Carry torque between the last two meshes of a servo: up to 0.285 N m at stall, 164 rpm in motion. The gear is free on a fixed 1.5 mm pin and stands on a 2.6 mm ring, the datum for heights. Its driver is 9.0 mm away: 8 teeth, module 0.5, 22.5 degrees, teeth 0.9 mm thick, usable from 4.7 to 8.45 mm; below it a cup of 4.65 mm radius turns. The gear drives the output wheel, 10.85 mm away on the other side: 22 teeth, module 0.7, 22.5 degrees, teeth 0.984 mm thick, from 0 to 4.7 mm, with a 6.6 mm collar above. From the roof at 9.25 mm a fixed boss, 3.6 mm wide, hangs round the pin to 6.95 mm. Backlash is 0.035 mm in and 0.025 mm out. Greased; 200,000 per year.

The driver works high and the output wheel low, so the wheel goes on top and the pinion points down. The centre distances fix 28 and 9 teeth.

At stall the pinion's teeth carry 0.285 / 0.00315 = 90 N. I choose PA6-GF30, moulded, with teeth 1.19 mm thick on the pitch circle and full-round roots; 1.8 mm of plastic remains between root and bore. The pinion's 4.0 mm radius passes the turning cup with 0.35 mm to spare.

The wheel is 3.5 mm thick and 7.3 mm in radius, so it clears the output's collar by at least 0.2 mm. A solid wheel would hit the hanging boss, and would also sink in the mould. A recess 9.6 mm wide and 1.6 mm deep solves both: it leaves a 1.9 mm web and 0.1 mm of end play under the boss. The bore is reamed to 1.53 mm.

The part in FreeCAD (millimetres):

```python
"""Third gear."""

import math
import FreeCAD as App
import Part
from FreeCAD import Vector


class Gear:
    def __init__(self, teeth, above, under):
        self.teeth, self.above, self.under = teeth, above, under


class Stage:
    def __init__(self, module, pressure_angle, thickness, backlash, pinion, wheel):
        self.module, self.pressure_angle = module, pressure_angle
        self.thickness, self.backlash = thickness, backlash
        self.pinion, self.wheel = pinion, wheel


LEAD_IN, SMALL_LEAD_IN = 0.3, 0.15  # the small one where the wall has no room for more
ROOT_R = 0.4  # inside corners of the mouldings
MIDDLE_SEAT_Z = 31.7
STAGE_3 = Stage(0.5, 22.5, 1.8, 0.035, Gear(8, 1.27, 0.34), Gear(28, 0.6, 0.95))  # gear 2 to gear 3
STAGE_4 = Stage(0.7, 22.5, 1.7, 0.025, Gear(9, 1.22, 0.34), Gear(22, 0.64, 0.83))  # gear 3 to the output
END_PLAY, WHEEL_GAP = 0.1, 0.25  # between thrust faces, and between wheels that pass over each other
GEAR_BORE_D = 1.53  # reamed: 0.025 of play on the m6 pins
GEAR_1_Z, GEAR_1_FACE, GEAR_2_FACE, GEAR_3_FACE = 21.3, 1.1, 1.85, 3.5
GEAR_3_RECESS_D = 9.6
OUTPUT_FACE = 4.7
GEAR_2_Z = GEAR_1_Z + GEAR_1_FACE + WHEEL_GAP
GEAR_3_Z = OUTPUT_Z = GEAR_2_Z + GEAR_2_FACE + WHEEL_GAP
GEAR_3_WHEEL_Z = OUTPUT_Z + OUTPUT_FACE + WHEEL_GAP
GEARS_TOP_Z = GEAR_3_WHEEL_Z + GEAR_3_FACE
GEAR_3_H = GEARS_TOP_Z - GEAR_3_Z
GEAR_3_WEB_H = MIDDLE_SEAT_Z - END_PLAY - GEAR_3_Z


def polar(radius, degrees):
    return Vector(radius * math.cos(math.radians(degrees)), radius * math.sin(math.radians(degrees)), 0)


def tip_radius(stage, gear):
    return stage.module * (gear.teeth / 2 + gear.above)


def teeth(stage, gear, thickness):
    """Involute teeth, one of them on +x; under the base circle a flank runs on toward the centre. Each root is one round, tangent to both flanks."""
    angle, radius, pitch = math.radians(stage.pressure_angle), stage.module * gear.teeth / 2, 360 / gear.teeth
    base, foot, tip = radius * math.cos(angle), radius - stage.module * gear.under, tip_radius(stage, gear)
    slope = lambda r: math.acos(min(base / r, 1))
    involute = lambda a: math.tan(a) - a
    half = lambda r: math.degrees(thickness / (2 * radius) + involute(angle) - involute(slope(r)))
    flank = [foot, *[base / math.cos(slope(foot) + (slope(tip) - slope(foot)) * f) for f in (0.35, 0.6, 0.82, 1)]]
    gap = math.radians(pitch / 2 - half(foot))
    root = foot * (math.cos(gap) - math.sin(gap) * math.tan(math.pi / 4 - (slope(foot) + gap) / 2))
    edges = []
    for at in (k * pitch for k in range(gear.teeth)):
        rising, falling = [polar(r, at - half(r)) for r in flank], [polar(r, at + half(r)) for r in reversed(flank)]
        run = [*rising, polar(tip, at), *falling, polar(root, at + pitch / 2), polar(foot, at + pitch - half(foot))]
        edges += [Part.Arc(*run[i:i + 3]).toShape() for i in range(0, len(run) - 2, 2)]
    return Part.Face(Part.Wire(edges))


def pinion(stage):
    return teeth(stage, stage.pinion, stage.module * stage.thickness)


def wheel(stage):
    return teeth(stage, stage.wheel, stage.module * (math.pi - stage.thickness) - stage.backlash)


def pin_bore(bottom, top):
    """A gear's bore, with the larger lead-in at the lower end, where the pin enters."""
    r = GEAR_BORE_D / 2
    profile = Part.makePolygon([
        Vector(0, 0, bottom),
        Vector(r + LEAD_IN, 0, bottom),
        Vector(r, 0, bottom + LEAD_IN),
        Vector(r, 0, top - SMALL_LEAD_IN),
        Vector(r + SMALL_LEAD_IN, 0, top),
        Vector(0, 0, top),
        Vector(0, 0, bottom),
    ])
    return Part.Face(profile).revolve(Vector(0, 0, 0), Vector(0, 0, 1), 360)


gear = wheel(STAGE_3).extrude(Vector(0, 0, GEAR_3_FACE)).translated(Vector(0, 0, GEAR_3_H - GEAR_3_FACE))
gear = gear.fuse(pinion(STAGE_4).extrude(Vector(0, 0, GEAR_3_H))).removeSplitter()

# cored to an even web; the cover's pin boss dips into it
recess_depth = GEAR_3_H - GEAR_3_WEB_H
recess_r = GEAR_3_RECESS_D / 2
recess = Part.makeCone(recess_r - recess_depth * math.tan(math.radians(5)), recess_r, recess_depth, Vector(0, 0, GEAR_3_WEB_H))
floor_rim = [e for e in recess.Edges if e.BoundBox.ZMax < GEAR_3_WEB_H + 0.01]
recess = recess.makeFillet(ROOT_R, floor_rim)
gear = gear.cut(recess)

gear = gear.cut(pin_bore(0, GEAR_3_WEB_H))

result = gear.removeSplitter()
Part.show(result)
```
